A robot arm stands on a steel column, and this piece joins the column to the machine's base. Datum: the column's axis.

- Above: a 180 mm square tube is welded on, with eight 8 mm gussets at ±62 mm from the axis. They reach 150 mm from the axis along y and 122 mm along x.
- Below: a flat deck with M12 threads at x -100, 0 and 100, y ±138, and a 60 mm cable hole on the axis.
- Enclosure trays leave 142 mm either way along x.
- The arm brings a moment of up to 1.5 kN m in any direction, twice its worst static load.
- Indoors, dry. 300 a year.

The bolts stand outside the tube, so the piece is a plate in bending. With the moment toward y, three bolts share 1,500 / 0.276 = 5.4 kN. They pull 48 mm outside the tube's wall, which makes 261 N m. Across 250 x 20 mm that is 16 N/mm², far below the yield of S235. I want the thickness for stiffness, since any tilt here grows along the arm.

The outline follows what stands on it: 250 x 320 mm leaves 3 mm beyond the short gussets and 10 mm beyond the long ones, and stays clear of the trays.

A flat plate with seven holes comes off the laser in one go, and S235 welds to the tube without fuss. The bolt holes are 13.5 mm, which takes up the distortion from welding. The 60 mm hole repeats the one in the deck, so the cables pass straight up. Free edges are broken by 0.3 mm, so that the coating holds on them.

The model, in CadQuery:

```python
"""Column foot."""

import cadquery as cq

CLEAR = {3: 3.4, 4: 4.5, 5: 5.5, 6: 6.6, 8: 9, 10: 11, 12: 13.5, 16: 16.5}
EDGE_BREAK = 0.3  # on the cut edges of large sheets, plates and tubes, where a hand meets them

bolts = ((-100, 0, 100), (-138, 138))
hole = 60
size = (250, 320)
t = 20
corner = 18

plate = (
    cq.Workplane("XY")
    .box(*size, t, centered=(True, True, False))
    .edges("|Z")
    .fillet(corner)
    .faces("<Z or >Z")
    .edges()
    .chamfer(EDGE_BREAK)
)

plate = plate.faces(">Z").workplane(origin=(0, 0, t)).hole(hole)
plate = (
    plate.faces(">Z")
    .workplane(origin=(0, 0, t))
    .pushPoints([(x, y) for x in bolts[0] for y in bolts[1]])
    .hole(CLEAR[12])
)

result = plate
```
